Four of these join the floor and deck of a racing quadcopter and set the bay between them, 30 mm face to face. That makes 12,000 a year.

An M3 x 8 button screw comes in from each end, through a 3 mm floor at one and a 2 mm deck at the other, both with 3.2 mm holes. Screws are tightened to 0.35 N·m. The battery on the deck pulls with 10 N in hard turns, shared among the four, and a crash can knock them sideways.

Two of them pass through a 5.5 mm hole in a circuit board, which they must not touch. At the front pair, a propeller tip passes 5.4 mm from the axis. It should fit either way up and stand up to wet grass.

The board's 5.5 mm hole sets the diameter: a 5 mm round post leaves 0.25 mm all round. It also leaves 2.9 mm to the propeller.

Of the loads given as numbers, the screws' is the largest. 0.35 N·m on an M3 thread gives about 0.35 / (0.2 × 0.003) = 580 N. The wall outside the thread is 1 mm, an area of 12.6 mm², so the stress is about 46 MPa. Aluminium 6061-T6 bears that easily and weighs a third of steel.

The screws reach 5 mm in at the floor end and 6 mm at the deck end. Both ends are tapped 8 mm deep and drilled 10 mm, so neither screw bottoms and the post fits either way up. About 8.5 mm stays solid in the middle.

It is sawn from drawn bar, then faced, drilled and tapped in a collet. The thread mouths have a 0.3 mm lead-in and the rims a 0.2 mm chamfer. Anodising protects it from the wet.

CAD program (FreeCAD, mm):

```python
"""Standoff. A round post, tapped M3 at both ends."""

from math import radians, tan
import FreeCAD as App
import Part
from FreeCAD import Vector

THREAD_D, PITCH = 3, 0.5
LEAD_IN = 0.3
POST_D, BAY_H = 5, 30
POST_CHAMFER = 0.2
THREAD_DEPTH, CORE_DEPTH, DRILL_POINT = 8, 10, 118

major, core = THREAD_D / 2, (THREAD_D - PITCH) / 2
point = core / tan(radians(DRILL_POINT / 2))

post = Part.makeCylinder(POST_D / 2, BAY_H)
post = post.makeChamfer(POST_CHAMFER, [e for e in post.Edges if isinstance(e.Curve, Part.Circle)])

profile = [(0, 0), (major + LEAD_IN, 0), (major, LEAD_IN), (major, THREAD_DEPTH), (core, THREAD_DEPTH), (core, CORE_DEPTH), (0, CORE_DEPTH + point), (0, 0)]
face = Part.Face(Part.makePolygon([Vector(x, 0, z) for x, z in profile]))
hole = face.revolve(Vector(0, 0, 0), Vector(0, 0, 1), 360)
top_hole = hole.mirror(Vector(0, 0, BAY_H / 2), Vector(0, 0, 1))

result = post.cut(hole).cut(top_hole)
Part.show(result)
```
